- Joins a drone motor's bell and propeller to its bearings.
- Heights run from the lower bearing's lower face.
- Bearings of 15 mm bore: 0 to 9 and 24 to 33 mm, with a loose spacer between. The fixed housing round them ends at 33 mm.
- Bell: a plate from 40 to 47 mm with a 12 mm bore. The propeller hub sits on it and has a 12.1 mm bore.
- Four M4 screws on a 26 mm circle come down through hub and bell, and end 5 mm under the bell's plate.
- An M6 × 12 screw with a 1.6 mm washer clamps the lower bearing's inner ring from below.
- Loads: 320 N of upward thrust, 15 N m, 3,400 rpm.
- The motor is open to damp air.
- Needed: 600 a year.

Everything on this shaft is round and must share one axis, so it is turned from bar. Stainless 303 cuts freely and needs no coating on its fits.

The journal is 15.01 mm for a light press in both bearings. It stops 0.3 mm short of the lower bearing's face, so the washer clamps the inner ring and not the shaft's end. A 19 mm collar, 1 mm high, bears on the upper inner ring and keeps the flange clear of the fixed housing.

The flange is 35 mm across and 6 mm thick, which gives the four M4 screws 5 mm of thread. The torque puts 15 / (4 × 0.013) = 290 N on each. Above it a 12.04 mm spigot presses into the bell and runs 4 mm into the hub, so both centre on the same diameter. The lower end is tapped M6, 12 mm deep.

The model, in build123d:

```python
"""Motor shaft. z runs up from the motor's mounting face, 7 mm below the lower bearing's lower face."""

from math import acos, cos, radians, sin, tan
from build123d import *

PITCH = {2.5: 0.45, 3: 0.5, 4: 0.7, 5: 0.8, 6: 1, 8: 1}
PRESS = 0.02
TOWER_Z = 40
BEARING_ID = 15
BEARING_ZS = (7, 31)
BELL_FLOOR = 47
SHAFT_COLLAR_D, SHAFT_FLANGE_D, SHAFT_FLANGE_T, SPIGOT_D, SPIGOT_TOP = 19, 35, 6, 12, 58
HUB_PCD = 26


def outline(*corners):
    """A face through corners (x, y) or (x, y, radius)."""
    if sum(a[0] * b[1] - a[1] * b[0] for a, b in zip(corners, corners[1:] + corners[:1])) < 0:
        corners = corners[::-1]
    points = [Vector(c[0], c[1]) for c in corners]
    runs = []
    for k, corner in enumerate(corners):
        here = points[k]
        if len(corner) == 2:
            runs.append((here, None, here))
            continue
        a, b = (points[k - 1] - here).normalized(), (points[(k + 1) % len(points)] - here).normalized()
        half = acos(a.dot(b)) / 2
        reach = corner[2] / tan(half)
        runs.append((here + a * reach, here + (a + b).normalized() * (corner[2] / sin(half) - corner[2]), here + b * reach))
    edges = []
    for (start, middle, end), after in zip(runs, runs[1:] + runs[:1]):
        if middle is not None:
            edges.append(Edge.make_three_point_arc(start, middle, end))
        if (after[0] - end).length > 1e-6:
            edges.append(Edge.make_line(end, after[0]))
    return Face(Wire(edges))


def polar(r, angle):
    return r * cos(radians(angle)), r * sin(radians(angle))


def ring_of(pcd, count, start=0):
    return [polar(pcd / 2, start + 360 * k / count) for k in range(count)]


def bore(places, way, d, depth):
    """Holes from each place along way."""
    add([Solid.make_cylinder(d / 2, depth, Plane(origin=at, z_dir=way)) for at in places], mode=Mode.SUBTRACT)


def tapped(places, way, d, thread, drilled):
    """Blind tapped holes: the thread, and the tap drill's hole beyond it."""
    bore(places, way, d, thread)
    bore(places, way, d - PITCH[d], drilled)


def turned(*corners):
    """Revolves the half section (radius, z) about z."""
    revolve(Plane.XZ * outline(*corners), Axis.Z)


Z = Vector(0, 0, 1)
HUB_SCREWS = ring_of(HUB_PCD, 4, 45)
JOURNAL_R = (BEARING_ID + PRESS / 2) / 2
SHAFT_END, FLANGE_Z = BEARING_ZS[0] + 0.3, BELL_FLOOR - SHAFT_FLANGE_T
SHAFT_OUTSIDE = [(JOURNAL_R - 0.5, SHAFT_END), (JOURNAL_R, SHAFT_END + 0.5), (JOURNAL_R, TOWER_Z), (SHAFT_COLLAR_D / 2, TOWER_Z), (SHAFT_COLLAR_D / 2, FLANGE_Z),
                 (SHAFT_FLANGE_D / 2, FLANGE_Z), (SHAFT_FLANGE_D / 2, BELL_FLOOR), (SPIGOT_D / 2 + 0.02, BELL_FLOOR), (SPIGOT_D / 2 + 0.02, SPIGOT_TOP - 0.5), (SPIGOT_D / 2 - 0.48, SPIGOT_TOP)]

with BuildPart() as shaft:
    turned((0, SHAFT_END), *SHAFT_OUTSIDE, (0, SPIGOT_TOP))
    tapped([(0, 0, SHAFT_END)], Z, 6, 12, 16)
    bore([(x, y, FLANGE_Z) for x, y in HUB_SCREWS], Z, 4, SHAFT_FLANGE_T)

result = shaft.part
```
